Inspectors must be able to read a fall-arrest anchor's rating, serial number and inspection record for as long as it is in use. The marking hangs loose from the end of the anchor's bar.

- It hangs on a 25 mm split ring, through a brass eyelet with a 12 mm bore. The eyelet's tube is 0.3 mm thick and its rim 21.5 mm across.
- Print area: at least 35 × 70 mm on each face, clear of the eyelet.
- It is dragged over steel, snags on rope and is bent by hand, and must not tear out at the eyelet.
- It should be seen from a distance on a dirty site.
- Rain, sun and frost.
- 10,000 a year, each with its own number.

Printed PVC sheet, 0.5 mm thick and orange, bends when it snags and shows up on a dirty site. A steel-rule die cuts hole and outline in one stroke, which is cheap tooling for 10,000 a year.

The tag is 42 mm wide and reaches 92 mm below the eyelet's centre. Below the eyelet's rim that leaves about 81 mm of full width for print.

Tearing at the hole is the likely failure. The hole is 12.6 mm, to fit the eyelet's tube, and the top is a 12 mm radius about the same centre. The shoulders run off that arc at 58°, so there is at least 5.7 mm of sheet all round the hole, and the eyelet's rim lies wholly on it. The sloped shoulders also give rope no square corner to catch. The other corners are just broken, with a 0.5 mm radius.

The part in CadQuery (millimetres):

```python
"""Label."""

from math import cos, radians, tan
import cadquery as cq

LABEL_W, LABEL_DROP, LABEL_T = 42, 92, 0.5
LABEL_TOP_R, LABEL_SLOPE, LABEL_CORNER_R = 12, 58, 0.5
EYELET_HOLE = 12
EYELET_SHEET = 0.3


def label_outline():
    """Corners about the eye."""
    apex = LABEL_TOP_R / cos(radians(LABEL_SLOPE))
    side = [(LABEL_W / 2, -LABEL_DROP), (LABEL_W / 2, apex - LABEL_W / 2 * tan(radians(LABEL_SLOPE)))]
    return [*side, (0, apex), *[(-x, y) for x, y in side[::-1]]]


label = (
    cq.Workplane("XY")
    .polyline(label_outline())
    .close()
    .extrude(LABEL_T)
    .edges("|Z and (not >Y)")
    .fillet(LABEL_CORNER_R)
    .edges(">Y")
    .fillet(LABEL_TOP_R)
    .faces(">Z")
    .workplane(origin=(0, 0, 0))
    .hole(EYELET_HOLE + 2 * EYELET_SHEET)
)

result = label
```
